A bench robot needs a plate on the outside of its round base to carry a printed field 40 mm wide and 32 mm high, which must stay readable among dust and oily hands. The base is an upright barrel 183 mm across and 119 mm high; measured from its lower edge, two 2.9 mm holes for M2.5 screws lie one above the other at 9 and 50 mm, and the field belongs between them. The plate carries no load, must lie close to the barrel with no edge to catch a sleeve, and is made 120 times a year.

The plate only has to follow the barrel and stay flat against it, so thin sheet is enough. I use 0.61 mm 5052-H32, which rolls without cracking, laser-cut with its holes and then rolled to an inside radius of 91.5 mm, the barrel's own.

It spans 28° of the barrel, or 44.7 mm along the curve, and is 54 mm high. That leaves a little over 2 mm beside the printed field. The two 2.9 mm holes sit on the centre line, 7 mm from the lower edge and 6 mm from the upper one. Between the screw heads, 4.7 mm across, 36 mm of height stays free for print.

White paint gives the print its ground and protects the sheet. There are no folds or rims, so nothing stands out further than the sheet and the two heads. A square corner of thin sheet can still catch a sleeve, so the four corners are rounded to a radius of 3 mm, and all edges are deburred before the sheet is rolled and painted.

The model, in build123d:

```python
"""Label plate. z = 0 is the floor, 12 mm below the barrel's lower edge, and the z axis is the barrel's."""

from build123d import *

CLEARANCE = {2: 2.4, 2.5: 2.9, 3: 3.4, 4: 4.5, 5: 5.5, 6: 6.6, 8: 9, 10: 11}  # ISO 273, medium
BARREL = 183
LABEL_ANGLE, LABEL_Z, LABEL_T, LABEL_SCREWS = 28, (14, 68), 0.61, (21, 62)
LABEL_R = 3  # corners, so that none catches a sleeve; all edges are deburred before rolling
SIDE = Location(Plane.XZ)
ALONG_X = Rot(0, 90, 0)
FLOOR = Location()
UP = (Align.CENTER, Align.CENTER, Align.MIN)
CENTRE = [(0, 0)]


def middle(span):
    return (span[0] + span[1]) / 2


def size(span):
    return span[1] - span[0]


def rod(points, d, span, frame=FLOOR, mode=Mode.ADD):
    with Locations(*[frame * Pos(x, y, min(span)) for x, y in points]):
        Cylinder(d / 2, abs(size(span)), align=UP, mode=mode)


def about(width):
    return -width / 2, width / 2


def drill(points, d, span, frame=FLOOR):
    rod(points, d, span, frame, Mode.SUBTRACT)


def radial(angle, z=0):
    """A frame whose z points outward from the upright axis."""
    return Rot(0, 0, angle) * Pos(0, 0, z) * ALONG_X


def curved_sheet(outside, thickness, z, angles, mode=Mode.ADD):
    """Part of an upright tube, between two angles."""
    with BuildSketch(Plane(Rot(0, 0, angles[0]) * SIDE)) as section:
        with Locations((outside - thickness / 2, middle(z))):
            Rectangle(thickness, size(z))
    revolve(section.sketch, Axis.Z, size(angles), mode=mode)


with BuildPart() as label:
    curved_sheet(BARREL / 2 + LABEL_T, LABEL_T, LABEL_Z, about(LABEL_ANGLE))
    fillet(label.edges().group_by(SortBy.LENGTH)[0], LABEL_R)  # the shortest edges run through the sheet at its corners
    for z in LABEL_SCREWS:
        drill(CENTRE, CLEARANCE[2.5], (BARREL / 2 - 1, BARREL / 2 + 2), radial(0, z))

result = label.part
```
